A robot's square pedestal stands on two floor beams. This part joins them. All positions are from the turning axis.

- Above: four 8 mm walls forming a square, 732 mm outside.
- Below: two beams with 10 mm top plates, from 215 to 415 mm either side of the axis. Their M16 bolt holes are at (±275, ±395) and (±395, ±290).
- The arm's overturning moment is 4.5 kN m. A hard end stop adds 16.5 kN m of twist.
- A 51 mm cable bundle passes down at (0, −280). Its clamp hangs below on two M6 screws at (±50, −335).
- A stop arm, about 140 × 170 mm, is brought in from below after assembly.
- Indoor, painted surroundings; hands reach the outside.
- 60 a year.

Bolts outside the walls can be reached with a spanner, so the foot is a flat frame that projects past them. It is 840 mm square: 54 mm of ledge outside the walls, with the outer bolt rows 25 mm from the edge.

With the arm over a corner, the overturning moment pulls about 2.4 kN on the worst bolt, 29 mm from the wall. Over a 60 mm strip of 15 mm plate that is about 31 MPa. The end stop's twist puts 16.5 / (8 × 0.485) ≈ 4.3 kN of shear on each bolt.

The middle is open, 640 mm square with 40 mm corner radii. The stop arm passes easily, and the cable bundle clears the edge by 14 mm. The 38 mm left inside the walls takes the two tapped M6 holes.

One laser-cut S235 plate does all this, welded under the walls. The outer edges are broken by 0.5 mm.

CAD program (CadQuery, mm):

```python
"""Pedestal foot."""

import cadquery as cq


def grid(xs, ys):
    return [(x, y) for x in xs for y in ys]


def pair(half, middle=0.0):
    return (middle - half, middle + half)


CLEAR = {3: 3.4, 4: 4.5, 5: 5.5, 6: 6.6, 8: 9, 10: 11, 12: 13.5, 16: 17.5}
PLATE_BREAK = 0.5
FOOT_W, FOOT_T, FOOT_OPENING = 840, 15, 640
FOOT_BOLTS = grid(pair(275), pair(395)) + grid(pair(395), pair(290))
GRIP_HOLES = grid(pair(50), (-55,))
LOOP_R = 140

FOOT_TAPS = [(x, y - 2 * LOOP_R) for x, y in GRIP_HOLES]

opening = (
    cq.Workplane("XY")
    .rect(FOOT_OPENING, FOOT_OPENING)
    .extrude(FOOT_T)
    .edges("|Z")
    .fillet(40)
)

foot = (
    cq.Workplane("XY")
    .rect(FOOT_W, FOOT_W)
    .extrude(FOOT_T)
    .edges("|Z")
    .fillet(5)
    .faces("|Z")
    .edges()
    .chamfer(PLATE_BREAK)
    .cut(opening)
    .faces(">Z")
    .workplane(origin=(0, 0, FOOT_T))
    .pushPoints(FOOT_BOLTS)
    .hole(CLEAR[16])
    .pushPoints(FOOT_TAPS)
    .hole(6)  # for the cables' fixed clamp
)

result = foot
```
